Between a microscope's body tube and its revolving objective changer a short connector is needed. Both neighbours have female threads of 20.32 mm diameter and 0.706 mm pitch: the tube's end ring is 5.5 mm deep with a 30 mm face, and the changer's fixed plate is 5 mm thick, but only 4.3 mm at the sides of its hole, as its underside is slightly conical. The rotating carrier runs directly under that plate, so nothing may come through. An M2 screw in the plate's edge, 2.7 mm above its lower face, bears on the connector's thread to hold the plate's angle. Leave at least 14 mm clear for the light. The joint must stay tight while users twist the changer, and a fitter must be able to tighten it; 200 a year.

Two male threads with a collar between them do the job, turned from brass bar. The collar's two flat faces, not the threads, set the changer square to the tube.

The upper thread is 4.5 mm long in a 5.5 mm hole. The lower is 4 mm long in the 5 mm plate, which keeps it at least 0.3 mm away from the turning carrier and still puts full thread behind the locking screw. Reliefs of 1.1 mm at the collar let both faces close.

The bore is 16 mm, black inside, and leaves about 1.7 mm of wall under the thread roots. The collar is 30 mm across to match the tube's end ring, knurled for the fingers and nickel plated. A radial hole, 1.5 mm wide and 2.5 mm deep, takes a hook spanner for the last pull; the 3.2 mm collar leaves 0.85 mm of metal on either side of it.

CAD program (CadQuery, mm):

```python
"""Nose nipple."""

import math
import cadquery as cq

RMS = 20.32
RMS_PITCH = 0.706
KNURL_DEPTH = 0.3
NIPPLE_H = 3.2
SPANNER_ANGLE = 220


def polar(radius, degrees, z=0):
    angle = math.radians(degrees)
    return (radius * math.cos(angle), radius * math.sin(angle), z)


def stud(d, pitch, shoulder, tip):
    """Corners of a male thread, from its relief at the shoulder to its chamfered tip."""
    way, root = math.copysign(1, tip - shoulder), d / 2 - 0.7 * pitch
    relief = shoulder + way * max(1.6 * pitch, 1)
    return [(root, shoulder), (root, relief), (d / 2, relief), (d / 2, tip - way * pitch / 2), (d / 2 - pitch / 2, tip)]


def rim(radius, z0, z1, edge=0.3):
    """Corners of a rim with broken edges."""
    return [(radius - edge, z0), (radius, z0 + edge), (radius, z1 - edge), (radius - edge, z1)]


def knurl(radius, z0, z1):
    """A straight knurl of 1 mm pitch."""
    count = 2 * round(math.pi * radius)
    flutes = [polar(radius + (-KNURL_DEPTH if k % 2 else 0.15), 180 * k / count) for k in range(2 * count)]
    return cq.Workplane("XY").workplane(offset=z0).circle(radius + 1).polyline(flutes).close().extrude(z1 - z0)


section = [
    (8, -4),
    *stud(RMS, RMS_PITCH, 0, -4)[::-1],
    *rim(15, 0, NIPPLE_H),
    *stud(RMS, RMS_PITCH, NIPPLE_H, NIPPLE_H + 4.5),
    (8, NIPPLE_H + 4.5),
]
nipple = cq.Workplane("XZ").polyline(section).close().revolve(360, (0, 0, 0), (0, 1, 0))
nipple = nipple.cut(knurl(15, 0, NIPPLE_H))

# for a hook spanner
spanner_plane = cq.Plane(
    origin=polar(15, SPANNER_ANGLE, NIPPLE_H / 2),
    xDir=(0, 0, 1),
    normal=polar(1, SPANNER_ANGLE),
)
nipple = nipple.cut(cq.Workplane(spanner_plane).circle(1.5 / 2).extrude(-2.5))

result = nipple
```
